A servo motor has to sit behind a planetary reducer, exactly in line with it. You design the piece between them.

The reducer's rear face is z = 0. It has a 60 mm centring boss, 3 mm high, and four M6 threads on an 80 mm circle at 0°, 90°, 180° and 270°. Its input sleeve ends at z = 28 and is bored 40 mm deep for the shaft. A clamping collar, 48 mm across, sits on it from z = 13 to 28. The collar's M6 screw lies 17.5 mm off the axis at z = 20.5 and is tightened from below, after the motor is on.

The motor has a 100 mm square flange, a 95 mm pilot 3 mm high, holes for four M8 on a 115 mm circle at 45°, and a 19 mm shaft 45 mm long.

The motor weighs 6.7 kg, hangs out level and reacts up to 12.4 N m. Cables up to 9 mm thick pass with their middles 61 mm to each side of the axis. Dry hall, 450 a year.

Alignment decides this piece; the load is light. At 6.7 kg, with its middle about 135 mm from the reducer, the motor bends the joint by only 9 N m. Milled 6061 is enough.

The length is 35 mm. The shaft then ends 2 mm short of the sleeve's floor, and the motor's pilot clears the sleeve by 4 mm.

A 60 mm bore fits the reducer's boss and leaves 6 mm round the collar. A 95 mm recess, 4 mm deep, takes the motor's pilot. Its position is held within 0.05 mm of the bore so that the shaft runs true.

The body is 102 mm square and stays 5 mm inside the cables. Four M6 screws sit in counterbores with 15 mm of metal under their heads, so the motor's flange can cover them. The M8 threads are in the corners.

A hole from below lines up with the collar's screw. Its mouth is threaded M12 × 1.5 for a plug.

The part in CadQuery (millimetres):

```python
"""Motor adapter."""

import math
import cadquery as cq

PITCH = {3: 0.5, 4: 0.7, 5: 0.8, 6: 1, 8: 1.25, 10: 1.5, 16: 2}
CLEAR = {3: 3.4, 4: 4.5, 5: 5.5, 6: 6.6, 8: 9, 10: 11}
LEAD_IN = 0.5
PILOT_PLAY = 0.04  # in the bores that take a bought unit's pilot
REDUCER_BACK = 112
ADAPTER_L, ADAPTER_BORE, ADAPTER_PCD, ADAPTER_SCREW, ADAPTER_SEAT, ADAPTER_CORNER, ADAPTER_RECESS = 35, 60, 80, 6, 15, 6, 4
CLAMP_W = 15
CLAMP_X = 125
CLAMP_OFFSET = 17.5
ACCESS_D = 12
ACCESS_PITCH = 1.5
ACCESS_TAP = 13
MOTOR_SIZE = 100
MOTOR_PILOT = 95
MOTOR_PCD = 115
MOTOR_SCREW = 8


def polar(r, angle):
    return r * math.cos(math.radians(angle)), r * math.sin(math.radians(angle))


def ring_of(pcd, count, start=0):
    return [polar(pcd / 2, start + 360 * k / count) for k in range(count)]


def spun(*points):
    """A solid of revolution about Z through (radius, height) points."""
    return cq.Workplane("XZ").polyline(points).close().revolve(360, (0, 0, 0), (0, 1, 0))


def tap_drill_depth(d, depth):
    return depth + 3 * PITCH[d]


def tapped_hole(d, depth):
    """A blind thread from z = 0 down, over its tap drill."""
    core, floor = (d - PITCH[d]) / 2, tap_drill_depth(d, depth)
    return spun((0, 0), (0, -floor - core * math.tan(math.radians(20))), (core, -floor), (core, -depth), (d / 2, -depth), (d / 2, 0))


ADAPTER_HOLES, MOTOR_HOLES = ring_of(ADAPTER_PCD, 4), ring_of(MOTOR_PCD, 4, 45)
ADAPTER_W = MOTOR_SIZE + 2
ACCESS_PLANE = cq.Plane(
    origin=(CLAMP_OFFSET, -ADAPTER_W / 2, CLAMP_X + CLAMP_W / 2 - REDUCER_BACK),
    xDir=(1, 0, 0),
    normal=(0, -1, 0),
)
MOTOR_TAP, ADAPTER_CBORE = 16, 11

adapter = (
    cq.Workplane("XY")
    .rect(ADAPTER_W, ADAPTER_W)
    .extrude(ADAPTER_L)
    .edges("|Z")
    .fillet(ADAPTER_CORNER)
    .faces(">Z")
    .workplane()
    .hole(ADAPTER_BORE + PILOT_PLAY)
    .faces("<Z")
    .edges("%CIRCLE")
    .edges(cq.selectors.RadiusNthSelector(-1))
    .chamfer(LEAD_IN)
)

adapter = (
    adapter.faces(">Z")
    .workplane(origin=(0, 0, ADAPTER_L))
    .circle((MOTOR_PILOT + PILOT_PLAY) / 2)
    .cutBlind(-ADAPTER_RECESS)
    .faces(">Z")
    .edges("%CIRCLE")
    .edges(cq.selectors.RadiusNthSelector(-1))
    .chamfer(LEAD_IN)
    .faces(">Z")
    .workplane(origin=(0, 0, ADAPTER_L))
    .pushPoints(ADAPTER_HOLES)
    .cboreHole(CLEAR[ADAPTER_SCREW], ADAPTER_CBORE, ADAPTER_L - ADAPTER_SEAT)
)

for x, y in MOTOR_HOLES:
    adapter = adapter.cut(tapped_hole(MOTOR_SCREW, MOTOR_TAP).translate((x, y, ADAPTER_L)))

adapter = adapter.cut(cq.Workplane(ACCESS_PLANE).circle(ACCESS_D / 2).extrude(-ACCESS_TAP))
adapter = adapter.cut(cq.Workplane(ACCESS_PLANE).circle((ACCESS_D - ACCESS_PITCH) / 2).extrude(-ADAPTER_W / 2))

result = adapter
```
